Please design the base piece of an outdoor 32 A cable socket, 100,000 a year. Datum: mouth centre, z forward, y up.

- **Plug:** skirt 57.3 mm; round-nosed key below, 6 wide, reaching y −34.6. An insulator sits on your floor at z −48.5.
- **Contacts:** on a 25 mm circle, 8 mm noses and a 10 mm one at the bottom. Their shoulders, 10 mm across and 12 mm on the bottom one, pull on the floor's back, z −51, with 150 N in all.
- **Contact carrier:** 3.5 mm screws at (±12.5, 12.5); 6.9 mm bosses pass at (±12.5, −12.5).
- **Lid:** 4 mm pin at y 42.6, z −13.4; arm 22.9 wide. Shut, its 2 mm sponge gasket presses on your rim at z 0. At full opening its heels push forward at z −10.4, y 31 to 33.6, |x| 9.5 to 11.3, with 204 N each. A spring leg at x 8.6, leaning 13 degrees, also pushes forward.
- **Rear grip:** 54 × 2 thread, z −55.2 to −62; 51 × 2 ring in its 54.5 bore; 2.9 mm lock screw at x 33.

It gets dropped and must not feed a flame.

Flame-retardant polyamide 6 is tough enough for drops, and injection moulding forms shroud, floor, ears and thread in one piece. The mould parts along the sides, so the thread needs no unscrewing.

The bore tapers from 59.1 mm at the mouth to 58.3 mm at the floor. That is half a degree of draft for the core, and still leaves about 0.5 mm all round the skirt. The keyway is 7.4 mm wide at the mouth. A lead-in narrows the rim to a thin lip for the lid's gasket.

The floor is 2.5 mm thick. Its contact holes are 0.6 mm over the noses, so the contacts can float while their shoulders still bear. A cross of ribs behind it lengthens the surface path between terminals.

The ears are 2.6 mm thick at the root. A block beside each takes a lid heel: 204 N on about 4.5 mm² is 45 MPa. A sloping rib seats the spring's leg. The lock screw gets its own boss at the side, outside the ring's groove.

The part in FreeCAD (millimetres):

```python
"""Housing."""

import FreeCAD as App
import Part
from FreeCAD import Vector
from math import acos, atan2, cos, degrees, radians, sin, tan

DRAFT = 0.5
SLOPE = tan(radians(DRAFT))
PLAY = 0.3  # between mouldings
PITCH_R, PHASE_PIN, EARTH_PIN = 12.5, 6, 8
POLES = {0: PHASE_PIN, 90: PHASE_PIN, 180: PHASE_PIN, 270: EARTH_PIN}
BORE_R = 29.55
FLOOR_Z = -48.5
KEYWAY_W, KEYWAY_Y, KEYWAY_WALL = 7.4, 35.5, 1.6
RIM_LEAD = 0.8
FIXINGS = [(-PITCH_R, -PITCH_R), (PITCH_R, -PITCH_R)]
FLOOR_FIXINGS = [(x, -y) for x, y in FIXINGS]  # under the insulator
CLEAR_R = 1.9
BOSS_R = 3.7
SHROUD_R, SHOULDER_R, SHOULDER_Z = 31.2, 32.2, -51
THREAD_D = 54
THREAD_Z = -55.2
SPIGOT_Z = -62
SPIGOT_R = 23.4
SEAL_D = 51
SEAL_BORE = 54.5
SEAL_Z = -52.5
LOCK_X = 33
LOCK_BOSS_R = 3
LOCK_PILOT = 2.4
LOCK_DEPTH = 11
HINGE = Vector(0, 42.6, -13.4)
EAR_IN, EAR_OUT, EAR_R, EAR_FOOT_Z = 11.6, 14.2, 6.5, -33
PIN_HOLE = 4.25
LID_POSE = 77
WIRE = 1.3
COIL_R = 5.85
COIL_PITCH = 1.32
COIL_TURNS = 13
LEG_LEAN = 13
KNEE = 59
SLOT_ANGLE = 130
COIL_ANGLE = 360 * COIL_TURNS + LEG_LEAN + KNEE - SLOT_ANGLE
COIL_X, COIL_OUT = COIL_PITCH * (COIL_ANGLE + LID_POSE) / 720, COIL_R + WIRE / 2
STOP_Y = 33.6
STOP_Z = -8.8
HEEL = 3
SEAT_ALONG = (14.5, 7.8, 7)
TINE_T = 1
Z_AXIS = Vector(0, 0, 1)


def outline(*corners):
    """A closed wire through (point,) or (point, corner radius)."""
    bends = []
    for i, (point, *radius) in enumerate(corners):
        if not radius:
            bends.append([point])
            continue
        r = radius[0]
        back = (corners[i - 1][0] - point).normalize()
        on = (corners[(i + 1) % len(corners)][0] - point).normalize()
        half = back.getAngle(on) / 2
        inward = (back + on).normalize()
        bends.append([point + back * (r / tan(half)), point + inward * (r / sin(half) - r), point + on * (r / tan(half))])
    edges = []
    for i, bend in enumerate(bends):
        edges.append(Part.LineSegment(bends[i - 1][-1], bend[0]).toShape())
        if len(bend) == 3:
            edges.append(Part.Arc(*bend).toShape())
    return Part.Wire(edges)


def turned(*points):
    """A solid of revolution about z through (r, z) or (r, z, corner radius)."""
    section = outline(*[(Vector(r, 0, z), *radius) for r, z, *radius in points])
    return Part.Face(section).revolve(Vector(0, 0, 0), Z_AXIS, 360)


def prism(points, x, half):
    """A prism on a section in the YZ plane, reaching half to each side of x."""
    section = Part.Face(Part.makePolygon([*points, points[0]]))
    return section.extrude(Vector(2 * half, 0, 0)).translated(Vector(x - half, 0, 0))


def polar(r, angle):
    """A step in the YZ plane."""
    return Vector(0, r * cos(radians(angle)), r * sin(radians(angle)))


def tangent(centre, r, point, side):
    """Where a line from the point touches the circle."""
    way = point - centre
    return centre + polar(r, degrees(atan2(way.z, way.y) + side * acos(r / way.Length)))


def keyway(*sections):
    """A round-nosed rib toward -y through sections (z, width, reach, corner radius)."""
    wires = []
    for z, width, reach, corner in sections:
        wires.append(outline(
            (Vector(width / 2, 0, z),),
            (Vector(-width / 2, 0, z),),
            (Vector(-width / 2, -reach, z), corner),
            (Vector(width / 2, -reach, z), corner),
        ))
    return Part.makeLoft(wires, True)


front, sink = HINGE.z + EAR_R, -FLOOR_Z * SLOPE
foot, collar = Vector(0, 27, EAR_FOOT_Z), (SEAL_BORE - PLAY) / 2

# Ear, its flanks drafted from the shroud outward
touch = tangent(HINGE, EAR_R, foot, 1)
top = Vector(0, HINGE.y, front)
back = Vector(0, foot.y, front + 0.3)
profile = Part.Wire([
    Part.LineSegment(foot, touch).toShape(),
    Part.Arc(touch, HINGE + polar(EAR_R, 0), top).toShape(),
    Part.LineSegment(top, back).toShape(),
    Part.LineSegment(back, foot).toShape(),
])
flanks = [
    Vector(x + lean * (y - SHROUD_R), y, EAR_FOOT_Z - 1)
    for x, lean, y in ((EAR_IN, SLOPE, 0), (EAR_OUT, -SLOPE, 0), (EAR_OUT, -SLOPE, 50), (EAR_IN, SLOPE, 50))
]
wedge = Part.Face(Part.makePolygon([*flanks, flanks[0]])).extrude(Vector(0, 0, 1 - EAR_FOOT_Z))
ear = Part.Face(profile).extrude(Vector(2 * EAR_OUT, 0, 0)).common(wedge)
outer = max(ear.Faces, key=lambda f: f.CenterOfMass.x)
ear = ear.makeFillet(0.8, outer.Edges)

housing = turned((0, 0), (SHROUD_R, 0, 0.4), (SHOULDER_R, SHOULDER_Z - 0.1, 0.8), (0, SHOULDER_Z - 0.1))
rib = (KEYWAY_W + 2 * KEYWAY_WALL, KEYWAY_Y + KEYWAY_WALL, 4.4)
housing = housing.fuse(keyway((0, *rib), (SHOULDER_Z, *rib))).removeSplitter()

# Boss for the lock screw
boss = turned((0, -0.1), (LOCK_BOSS_R, -0.1), (LOCK_BOSS_R, LOCK_DEPTH + 2, 2.5), (0, LOCK_DEPTH + 2))
housing = housing.fuse(boss.translated(Vector(LOCK_X, 0, SHOULDER_Z))).removeSplitter()
pilot_depth = LOCK_DEPTH + 0.1
housing = housing.cut(Part.makeCone(LOCK_PILOT / 2, LOCK_PILOT / 2 - SLOPE * pilot_depth, pilot_depth,
                                    Vector(LOCK_X, 0, SHOULDER_Z - 0.1)))

# The shoulder is drafted both ways from the seam
housing = housing.cut(prism([
    Vector(0, 0, SHOULDER_Z),
    Vector(0, -50, SHOULDER_Z + 50 * SLOPE),
    Vector(0, 0, SPIGOT_Z),
    Vector(0, 50, SHOULDER_Z + 50 * SLOPE),
], 0, 50))

# Threaded spigot with the seal's groove
spigot = turned((0, FLOOR_Z), (collar, FLOOR_Z), (collar, SEAL_Z), (SEAL_D / 2, SEAL_Z), (SEAL_D / 2, THREAD_Z), (THREAD_D / 2, THREAD_Z),
                (THREAD_D / 2, SPIGOT_Z), (SPIGOT_R + 0.1, SPIGOT_Z), (SPIGOT_R, SHOULDER_Z), (0, SHOULDER_Z))
housing = housing.fuse(spigot).removeSplitter()
housing = housing.multiFuse([ear, ear.mirror(Vector(0, 0, 0), Vector(1, 0, 0))]).removeSplitter()

# A rib with a sloping seat for the spring's leg, and a block at each ear for the lid's heels
low, edge, high = (HINGE + polar(COIL_OUT, 90 + LEG_LEAN) - polar(along, LEG_LEAN) for along in SEAT_ALONG)
slope = [Vector(0, STOP_Y, STOP_Z + 0.2), Vector(0, STOP_Y - 1.4, front - 0.1), Vector(0, foot.y, front - 0.1)]
block = [Vector(0, foot.y, HINGE.z + HEEL), Vector(0, STOP_Y, HINGE.z + HEEL), *slope]
seat = [low, high, Vector(0, high.y - 0.5, front - 0.1), slope[-1]]
for x, half, section in ((0, EAR_IN + 1, [low, edge, *slope]), (COIL_X - 3.6, 4, seat), (EAR_IN - 0.6, 1.6, block), (0.6 - EAR_IN, 1.6, block)):
    housing = housing.fuse(prism(section, x, half)).removeSplitter()

# Bore and keyway for the plug's skirt, IEC 60309-2
housing = housing.cut(turned((0, 0), (BORE_R, 0), (BORE_R - sink, FLOOR_Z, 0.4), (0, FLOOR_Z)))
housing = housing.cut(keyway((0, KEYWAY_W, KEYWAY_Y, 2.8), (FLOOR_Z, KEYWAY_W - 2 * sink, KEYWAY_Y - sink, 2.8 - sink)))

# The lead-in narrows the rim to a sealing lip
housing = housing.cut(Part.makeCone(BORE_R - RIM_LEAD, BORE_R + RIM_LEAD, 4 * RIM_LEAD, Vector(0, 0, -4 * RIM_LEAD)))
housing = housing.cut(keyway(*[(2 * (grow - RIM_LEAD), KEYWAY_W + 2 * grow, KEYWAY_Y + grow, 2.8 + grow) for grow in (RIM_LEAD, -RIM_LEAD)]))

# Sleeves, screws and the carrier's long bosses pass through the floor
holes = []
for angle, pin in POLES.items():
    place = App.Rotation(Z_AXIS, angle).multVec(Vector(PITCH_R, 0, 0))
    holes.append((place.x, place.y, pin / 2 + TINE_T + 0.3))
holes += [(x, y, BOSS_R - 0.1) for x, y in FIXINGS]
holes += [(x, y, CLEAR_R) for x, y in FLOOR_FIXINGS]
for x, y, r in holes:
    housing = housing.cut(Part.makeCylinder(r, FLOOR_Z - SHOULDER_Z, Vector(x, y, SHOULDER_Z)))

# A cross of ribs lengthens the creepage between the terminals
bar = Part.makeBox(2 * PITCH_R, 1.4, 2.5, Vector(-PITCH_R, -0.7, SHOULDER_Z - 2.5))
housing = housing.multiFuse([bar.rotated(Vector(0, 0, 0), Z_AXIS, angle) for angle in (45, 135)]).removeSplitter()

housing = housing.cut(Part.makeCylinder(PIN_HOLE / 2, 3 * EAR_OUT, HINGE - Vector(1.5 * EAR_OUT, 0, 0), Vector(1, 0, 0)))

result = housing.removeSplitter()
Part.show(result)
```
